A home battery tower stands on the floor in front of a wall. Two brackets on its top keep it from being pulled over.

- Datum: floor, z up; y from the tower's middle toward the wall.
- The tower's top is a sheet cover at z 868, which ends at y 175. For each bracket it has two M5 threads at y 150, 22 mm apart.
- Keep air slots open: before y 115, and from 29 mm beside the threads' middle.
- The wall's face is at y 210, give or take 5.
- One M8 anchor for each bracket is already in the wall, midway between the two threads in x, at z 845 ±5. The top unit is lowered into place with its brackets on, so each must go over its anchor from above.
- Load: a person pulls the top forward with 200 N, 100 N for each bracket.
- Sheltered outside wall, rain, -10 to 55 °C.
- 40,000 a year.

An angle does this: a plate on the cover and a leg down the wall, blanked and bent from 2 mm DC01, 44 mm wide.

The leg's slot is 14 mm wide and open at the bottom, so the bracket drops over the anchor that is already set. The slot's closed end lies 10 mm under the plate and the leg is 42 mm long, so the anchor may sit anywhere within its ±5 mm.

The plate's two slots, 5.5 x 15.5, let an M5 screw travel 10 mm. That takes up the wall's ±5 mm.

Sideways a hole drilled in masonry easily strays by 3 mm. A 9 mm slot would give only 0.5 mm at the anchor, and the screws give 0.25 mm, so the bracket often wouldn't drop over its anchor. In the 14 mm slot the anchor may stand 3 mm off to either side. A 24 mm washer under its nut still laps over both edges of the slot.

With the anchor at its lowest, the pull acts 29 mm below the plate's middle: 100 x 29 = 2,900 N mm. Beside the two slots 33 mm of width remains, with a section modulus of 33 x 2² / 6 = 22 mm³. That gives 132 MPa, just under the 140 MPa I allow for DC01. In the leg, 15 mm of width remains on each side of the slot, with a section modulus of 10 mm³. With the anchor 3 mm off, the nearer side takes up to three quarters of the pull, at most 18 mm below the slot's end: 75 x 18 / 10 = 135 MPa at the very most, also under 140.

The piece is tumbled and powder coated against rain.

CAD program (CadQuery, mm):

```python
"""Wall bracket. Screwed on top of the rear cover at z = 0; y = 0 is the cover's rear edge, 175 from the tower's middle. Its leg's slot opens downward: it drops over an M8 anchor that is in the wall already, and a spanner reaches the nut from above, at a slant past the plate's side."""

import cadquery as cq


def spaced(count, pitch):
    return [(k - (count - 1) / 2) * pitch for k in range(count)]


CLEAR = {3: 3.4, 4: 4.5, 5: 5.5, 6: 6.6}
TIE_T = 2
WALL_GAP = 35
WALL_BRACKET_W = 44
WALL_LEG = 42
BRACKET_SLOT, BRACKET_SLOTS, ANCHOR_SLOT = (CLEAR[5], 15.5), [(u, -25) for u in spaced(2, WALL_BRACKET_W / 2)], (14, 64)

bracket = (
    cq.Workplane("YZ")
    .polyline([
        (-WALL_LEG, 0),
        (WALL_GAP - TIE_T, 0),
        (WALL_GAP - TIE_T, -WALL_LEG),
        (WALL_GAP, -WALL_LEG),
        (WALL_GAP, TIE_T),
        (-WALL_LEG, TIE_T),
    ])
    .close()
    .extrude(WALL_BRACKET_W / 2, both=True)
)

# The bend: inside radius TIE_T, outside radius one thickness more
bracket = bracket.edges(">Y and >Z").fillet(2 * TIE_T)
bracket = bracket.edges(cq.selectors.NearestToPointSelector((0, WALL_GAP - TIE_T, 0))).fillet(TIE_T)

screw_slots = (
    cq.Workplane("XY")
    .pushPoints(BRACKET_SLOTS)
    .slot2D(BRACKET_SLOT[1], BRACKET_SLOT[0], 90)
    .extrude(TIE_T)
)
# 6 mm wider than the anchor, whose hole may stray by 3 mm; a 24 mm washer under the nut bridges it
anchor_slot = (
    cq.Workplane("XZ", origin=(0, WALL_GAP, -WALL_LEG))
    .slot2D(ANCHOR_SLOT[1], ANCHOR_SLOT[0], 90)
    .extrude(TIE_T)
)

result = bracket.cut(screw_slots).cut(anchor_slot)
```
